At the foot of each drone leg, a pair of these plates joins the leg to a skid tube that runs crosswise through both. Measure from the skid's axis, with y up the leg. The skid sits in a bought rubber grommet made for a 2 mm panel and a 32 mm hole. The leg is held by two clamps at y = 27 and 48 mm, each 38 mm wide, with M3 bolts at x = ±15 and an M3 screw at x = 0.

The skid's rubber feet are 42 mm across, and the plate must not touch the ground before they do. If one foot takes a whole landing at 3 g with the payload, 190 N, the nearer plate is pushed up with about 690 N and the other pulled down with 500 N. We need eight a year.

The grommet fixes the thickness at 2 mm and the hole at 32 mm. That suits laser-cut 5052-H32 sheet: a flat part with no tooling and no second operation.

The eye's outer radius is 18.5 mm, against 21 mm for the feet, so it stays 2.5 mm off flat ground. This leaves a ring 2.5 mm wide. With the skid pulling down, its two sides carry 500 / (2 × 2.5 × 2) = 50 MPa in tension, against a yield of nearly 200 MPa. Bending of the thin ring comes on top and can bring it close to yield, so this is the place to load-test. The upward push goes into the full-width plate above the eye.

Higher up, the plate matches the clamps' 38 mm width. Between the two rows of screws a 21 x 13 mm window and shallow side waists take out metal, leaving two 7 mm strips. All six holes are 3.2 mm clearance holes.

The part in build123d (millimetres):

```python
"""Tee cheek. The skid passes through the eye; Y runs up the leg."""

from build123d import *

PLATE_T = 2
M3_CLEAR = 3.2
CLAMP_W = 38
BOLT_PITCH = 30
TEE_CLAMPS = (27, 48)
GROMMET_GROOVE = 32
CUT = Mode.SUBTRACT


def grid(dx, dy, y=0):
    return [(sx * dx / 2, y + sy * dy / 2) for sy in (-1, 1) for sx in (-1, 1)]


low, high = TEE_CLAMPS
with BuildPart() as cheek:
    with BuildSketch() as face:
        with BuildLine():
            eye = CenterArc((0, 0), CLAMP_W / 2 - 0.5, 180, 180)
            Polyline(eye @ 1, (CLAMP_W / 2, low - 5), (CLAMP_W / 2, high + 4.5), (-CLAMP_W / 2, high + 4.5), (-CLAMP_W / 2, low - 5), eye @ 0)
        make_face()
        fillet(face.vertices().group_by(Axis.Y)[-1], 3)
        Circle(GROMMET_GROOVE / 2, mode=CUT)
        with Locations((0, (low + high) / 2)):
            RectangleRounded(21, high - low - 8, 1.5, mode=CUT)
            with Locations(*grid(CLAMP_W + 5, 0)[:2]):
                RectangleRounded(8, high - low - 8, 3, mode=CUT)  # waist
        with Locations(*[(s * BOLT_PITCH / 2, y) for s in (-1, 0, 1) for y in TEE_CLAMPS]):
            Circle(M3_CLEAR / 2, mode=CUT)
    extrude(amount=PLATE_T)

result = cheek.part
```
